A servo needs a fine-pitch reduction wheel, 5,000 a year, running greased at up to 1,620 rpm and passing 0.1 N·m at stall. An 11-tooth pinion (module 0.15, 20°, shift +0.5) drives it at 5.4 mm centres with a ratio of 61 : 11. It is pushed from below onto a hardened shaft end: a 1.1 mm square, 1 mm long, gauged to ±0.008 mm, and it must stay there without play. Measured from the square's lower end, the motor's shaft stops 0.3 mm below and the case begins 1.5 mm above; the round well is 9.6 mm across. Our own hobs go no finer than module 0.3.

Sixty-one teeth at module 0.15 make a wheel 9.3 mm across, which clears the well by 0.16 mm. These teeth are finer than our hobs, so I have the blank metal injection moulded with its teeth on, and leave 0.04 mm of backlash for the scatter of sintering.

The load is light, 0.1 / 0.0046 = 22 N at the teeth, and a plain disc 1 mm thick is enough. It fills the square's length and keeps 0.3 mm from the motor's shaft.

The hole decides the material. It is broached square, 0.01 mm tight on the shaft, with sharp corners that a very hard wheel might not survive in the press. I therefore choose 42CrMo4, hardened and tempered back to 40 HRC, tough enough to be pressed on. The smallest square is 1.092 mm, only 0.002 mm over the 1.09 mm hole as drawn, so the finished hole must be held to 1.084 to 1.090 mm. Every wheel then sits 0.002 to 0.024 mm tight, without play.

CAD program (CadQuery, mm):

```python
"""Second gear."""

import math
import cadquery as cq

MESHES = [(0.15, 10, 48, 4.275), (0.15, 11, 61, 5.4), (0.3, 8, 28, 5.4), (0.3, 9, 33, 6.3)]
TOOTH_FORMS = [(20, 0.45, 0.9, 0.04), (20, 0.5, 0.95, 0.04), (25, 0.35, 0.85, 0.02), (25, 0.4, 0.85, 0.025)]
DEDENDUM, TIP_CLEARANCE = 1.25, 0.3  # in modules
SECOND_FACE = 1
SQUARE_AF = 1.1
PINION_PRESS = 0.01


def polar(r, degrees):
    return r * math.cos(math.radians(degrees)), r * math.sin(math.radians(degrees))


def involute(angle):
    return math.tan(angle) - angle


def gear_outline(module, teeth, pressure_angle, shift, tip, backlash=0.0):
    """Involute spur teeth with fully rounded roots, out to the radius tip, the first one on x."""
    alpha, pitch, step = math.radians(pressure_angle), module * teeth / 2, 360 / teeth
    base, root = pitch * math.cos(alpha), pitch + module * (shift - DEDENDUM)

    def half(r):  # half the angle that a tooth fills at this radius
        thickness = math.pi / 2 + 2 * shift * math.tan(alpha) - backlash / module
        return math.degrees(thickness / teeth + involute(alpha) - involute(math.acos(min(base / r, 1))))

    foot = max(base, root + 0.4 * root * math.radians(step - 2 * half(root + module / 2)))
    middle = foot + 0.4 * (tip - foot)
    outline = cq.Workplane("XY").moveTo(*polar(foot, -half(foot)))
    for k in range(teeth):
        a = k * step
        outline = (
            outline.threePointArc(polar(middle, a - half(middle)), polar(tip, a - half(tip)))
            .lineTo(*polar(tip, a + half(tip)))
            .threePointArc(polar(middle, a + half(middle)), polar(foot, a + half(foot)))
            .threePointArc(polar(root, a + step / 2), polar(foot, a + step - half(foot)))
        )
    return outline.close()


def wheel_form(mesh):
    """Module, teeth, pressure angle, shift, tip radius and backlash of a wheel, which is shifted to suit its pinion at their centre distance."""
    (module, pinion, teeth, centres), (angle, pinion_shift, _, backlash) = MESHES[mesh], TOOTH_FORMS[mesh]
    alpha = math.radians(angle)
    working = math.acos(module * (pinion + teeth) / 2 * math.cos(alpha) / centres)
    shift = (pinion + teeth) * (involute(working) - involute(alpha)) / (2 * math.tan(alpha)) - pinion_shift
    return module, teeth, angle, shift, centres - module * (pinion / 2 + pinion_shift - DEDENDUM + TIP_CLEARANCE), backlash


SECOND_TURN = 180 / MESHES[2][1]  # degrees between the teeth and the hole's flats; it only brings the teeth into mesh in the servo's CAD model, and any angle works

wheel = gear_outline(*wheel_form(1)).extrude(SECOND_FACE).rotate((0, 0, 0), (0, 0, 1), -SECOND_TURN)
hole = cq.Workplane("XY").rect(SQUARE_AF - PINION_PRESS, SQUARE_AF - PINION_PRESS).extrude(SECOND_FACE)

result = wheel.cut(hole)
```
